Design the cover for the batteries on top of a spraying drone. Take the hub's axis and the top of its upper plate as datum. The battery packs reach 99 mm up, with corners 124 mm from the axis. Their leads bulge to 152 mm at a height of 37 mm. A 1 mm rubber gasket lies on the plate from 160 to 174 mm, with a tab out to 190 mm round each thumb screw. Four M3 thumb screws stay in the plate at 182 mm, at 57.5° and every 90° from there, with 12 mm heads over 6 mm collars. In front of the cover, two 52 mm receivers stand on masts 186 mm out, between 114 and 128 mm up. The cover comes off at each battery change, without tools or loose screws. It meets sun, farm chemicals and rotor wash. 150 a year.

Sun, chemicals and a lot of 150 point to ASA sheet, vacuum-formed over one raised tool and trimmed on a router. A half-sphere has twice the area of its base, so 3 mm sheet ends near the 1.5 mm wall.

A sphere of 160 mm radius clears the packs' corners and the leads by about 4 mm. Below it a short skirt with 4° of draft lets the part off the tool. The flange ends at 174 mm, about 10 mm short of the masts.

Four tabs reach the thumb screws, 21 mm outside the wall, so fingers fit. Each tab's slot opens to one side. With the screws slackened, a 4° twist moves the tab 182 x tan 4° = 12.7 mm. Its edge then clears the 12 mm head by 1.7 mm, and the screws stay in. The dome is lifted, shifted back to clear the receivers and taken off.

CAD program (FreeCAD, mm):

```python
"""Dome; z = 0 is the underside of its flange, 0.85 mm above the upper plate, on the squeezed gasket."""

import math
import FreeCAD as App
import Part
from FreeCAD import Vector

ARM_Z = 335  # the arms' axes above the floor
PLATE_T = 2
PLATE_GAP = 40
ROOF_Z = ARM_Z + PLATE_GAP / 2  # underside of the upper plate
DECK_Z = ROOF_Z + PLATE_T
CLEAR = {3: 3.4, 4: 4.5, 6: 6.4}
DOME_R, DOME_TOP_Z, DOME_WALL, DOME_DRAFT, DOME_FLANGE_R, DOME_BLEND = 160, 525, 1.5, 4, 174, 2
GASKET_T = 1
GASKET_SQUEEZE = 0.15
DOME_Z = DECK_Z + GASKET_T - GASKET_SQUEEZE
THUMB_R, THUMB_ANGLES = 182, [57.5 + 90 * k for k in range(4)]  # a finger's width from the dome's wall
TAB_R, TAB_SIDES, TAB_BLEND = 190, (-11, 5), 6.5


def swung(x, y, angle):
    a = math.radians(angle)
    return x * math.cos(a) - y * math.sin(a), x * math.sin(a) + y * math.cos(a)


def arc(a, b, c):
    return Part.Arc(a, b, c).toShape()


def line(a, b):
    return Part.LineSegment(a, b).toShape()


def tabbed_disc(r):
    """A disc with a tab for each thumb screw."""

    def blend(side, out):
        """Points on the rim, halfway and on the tab's side."""
        y = side + out * TAB_BLEND
        centre = Vector(math.sqrt((r + TAB_BLEND) ** 2 - y**2), y, 0)
        rim = centre * (r / (r + TAB_BLEND))
        end = Vector(centre.x, side, 0)
        middle = centre + ((rim - centre) + (end - centre)).normalize() * TAB_BLEND
        return rim, middle, end

    low, high = TAB_SIDES
    rim_1, middle_1, side_1 = blend(low, -1)
    rim_2, middle_2, side_2 = blend(high, 1)
    corner = 3
    x, d = TAB_R - corner, corner * math.sqrt(0.5)
    a, b = Vector(x, low, 0), Vector(TAB_R, low + corner, 0)
    c, e = Vector(TAB_R, high - corner, 0), Vector(x, high, 0)

    # the rim from this tab to the next one
    pitch = 360 / len(THUMB_ANGLES)
    start = math.degrees(math.atan2(rim_2.y, rim_2.x))
    end = math.degrees(math.atan2(rim_1.y, rim_1.x)) + pitch
    rim = arc(rim_2, Vector(*swung(r, 0, (start + end) / 2), 0), Vector(*swung(r, 0, end), 0))

    tab = [
        arc(rim_1, middle_1, side_1),
        line(side_1, a),
        arc(a, Vector(x + d, low + corner - d, 0), b),
        line(b, c),
        arc(c, Vector(x + d, high - corner + d, 0), e),
        line(e, side_2),
        arc(side_2, middle_2, rim_2),
        rim,
    ]
    edges = [edge.rotated(Vector(0, 0, 0), Vector(0, 0, 1), angle) for angle in THUMB_ANGLES for edge in tab]
    return Part.Face(Part.Wire(edges))


def dome_form(inset, reach, below=10):
    """The dome filled solid, inset from its outer face, standing on a disc."""
    centre, radius, flange = DOME_TOP_Z - DOME_R - DOME_Z, DOME_R - inset, DOME_WALL - inset
    r, rise = swung(radius, 0, DOME_DRAFT)
    foot = Vector(r + (centre + rise - flange) * math.tan(math.radians(DOME_DRAFT)), 0, flange)

    # the blend at the foot, between the flange and the drafted wall
    blend = DOME_BLEND + inset
    draft = math.radians(DOME_DRAFT)
    half = (math.pi / 2 + draft) / 2
    setback = blend / math.tan(half)
    blend_start = foot + Vector(setback, 0, 0)
    blend_middle = foot + Vector(math.cos(half), 0, math.sin(half)) * (blend / math.sin(half) - blend)
    blend_end = foot + Vector(-math.sin(draft), 0, math.cos(draft)) * setback

    top = Vector(0, 0, centre + radius)
    spring = Vector(r, 0, centre + rise)
    x, z = swung(radius, 0, (90 + DOME_DRAFT) / 2)
    base = Part.makePolygon([top, Vector(0, 0, -below), Vector(reach, 0, -below), Vector(reach, 0, flange), blend_start])
    section = Part.Wire(
        base.Edges
        + [
            arc(blend_start, blend_middle, blend_end),
            line(blend_end, spring),
            arc(spring, Vector(x, 0, centre + z), top),
        ]
    )
    return Part.Face(section).revolve(Vector(0, 0, 0), Vector(0, 0, 1), 360)


def thumb_slot(angle):
    """A slot for a thumb screw, open at the tab's side."""
    r, length = CLEAR[3] / 2, 2 * TAB_SIDES[1]
    z = -DOME_WALL
    a, b = Vector(THUMB_R - r, 0, z), Vector(THUMB_R + r, 0, z)
    sides = Part.makePolygon([b, b + Vector(0, length, 0), a + Vector(0, length, 0), a])
    profile = Part.Wire([arc(a, Vector(THUMB_R, -r, z), b)] + sides.Edges)
    slot = Part.Face(profile).extrude(Vector(0, 0, 3 * DOME_WALL))
    return slot.rotated(Vector(0, 0, 0), Vector(0, 0, 1), angle)


outer, inner, trim = dome_form(0, 2 * DOME_R), dome_form(DOME_WALL, 2 * DOME_FLANGE_R, 20), tabbed_disc(DOME_FLANGE_R)
dome = outer.cut(inner)
dome = dome.common(trim.translated(Vector(0, 0, -DOME_TOP_Z)).extrude(Vector(0, 0, 2 * DOME_TOP_Z)))
for angle in THUMB_ANGLES:
    dome = dome.cut(thumb_slot(angle))

result = dome.removeSplitter()
Part.show(result)
```
